A folding walker's cross brace turns on two long screws at its feet. Each foot is an aluminium tube, and needs a bearing at both ends.

- Tube: 22 mm outside, 16 mm bore, 77 mm long.
- Screw: 8 mm hardened shoulder, running right through.
- The tube stands between two bracket ears, 82 mm apart inside. Metal must not rub on metal there, and end play should stay near 1 mm.
- Load: up to 350 N across each bearing, should the seat's own support be worn.
- Motion: about 50 degrees, slowly, a few times a day.
- Rain and road dirt; nobody will grease it.
- Four per walker, 12,000 a year.

Slow turning without grease in the wet suits acetal: it slides on steel unlubricated and hardly swells with water. At 12,000 a year it is injection moulded, and one shape serves every tube end.

The body is 16.08 mm across, a light press in the 16 mm bore, and goes 8 mm deep with a tapered lead. A flange 2 mm thick keeps the tube off the ear. Two flanges and the tube make 81 mm, which leaves 1 mm of play between the ears. At 21 mm the flange stays inside the tube's outline.

The bore runs through flange and body. It starts at 8.2 mm and widens slightly inward as draft, with a chamfer at the flange to lead the screw in. Over 9.6 mm of length, 350 N on an 8 mm screw gives 4.6 N/mm², which is modest for acetal.

The part in OpenSCAD (millimetres):

```openscad
// Pivot bush.

$fn = 96;

rail_d = 22;
rail_wall = 3;
pivot_flange = 2;

r = rail_d / 2 - rail_wall + 0.04;

rotate_extrude()
    polygon([
        [4.5, -pivot_flange],
        [10.5, -pivot_flange],
        [10.5, 0],
        [r, 0],
        [r, 7],
        [r - 0.6, 8],
        [4.19, 8],
        [4.1, 0.4 - pivot_flange]
    ]);
```
